A swinging kitchen tap spout rests on this part, which keeps metal off metal. Heights are from the top face of the tap's body.

- Its seat in the body is 32.8 mm across and 0.8 mm deep. The mouth in the middle opens to 25 mm at the seat's floor.
- A fixed plastic bearing, 23.95 mm across, rises out of that mouth to 0.3 mm above the floor.
- The spout's root ring turns on top. It is flat underneath and 31.6 mm across.
- The ring must never touch the body.
- Load: about 4 N of spout, plus 60 N when somebody hangs on its outlet, 180 mm from the axis it swings on. The spout's stem runs in two plastic bearings below the ring, which take the tipping moment but have a little play.
- Wet, with soap; water to 60 °C close by.
- Its edge shows, and a thin dark line is welcome.
- Quantity: 30,000 a year.

It is a sliding part with little load, so it is injection moulded in black acetal, which runs on brass without grease and stands water.

At 1 mm thick in a 0.8 mm seat, it holds the root ring 0.2 mm clear of the body. The outside is 32.5 mm, an easy drop into the seat. The 24.3 mm bore clears the fixed bearing that rises inside it. The ring bears on about 290 mm² over the seat's floor, so 64 N spread evenly gives only 0.2 MPa. A pull on the outlet isn't spread evenly, though: 60 N at 180 mm is 10.8 N·m, and the play in the bearings lets the ring tip onto the washer's edge under the spout. 64 N on 10 mm² there is already 6.4 MPa, about a tenth of acetal's yield stress of 65 MPa.

The mould's gate leaves a mark that could jam against the seat's wall. A flat 0.6 mm deep at the back of the rim takes the gate and leaves 0.75 mm between that flat and the wall. A lasting load on one side of the ring could make the plastic creep, which has to be tested.

The model, in OpenSCAD:

```openscad
// Swivel washer. z = 0 is its underside, on the seat's floor, 0.8 mm below the body's top face.

$fn = 96;

MOUTH_D = 24;
WASHER_D = 32.5;
WASHER_T = 1;
WASHER_BORE = MOUTH_D + 0.3;
GATE_FLAT = 0.6;  // a flat at the washer's back keeps its gate mark off the seat's wall

eps = 0.01;

module washer() {
    linear_extrude(WASHER_T)
        difference() {
            circle(d = WASHER_D);
            circle(d = WASHER_BORE);
        }
}

module gate_flat() {
    translate([-WASHER_D / 2, WASHER_D / 2 - GATE_FLAT, -eps])
        cube([WASHER_D, GATE_FLAT + 1, WASHER_T + 2 * eps]);
}

difference() {
    washer();
    gate_flat();
}
```
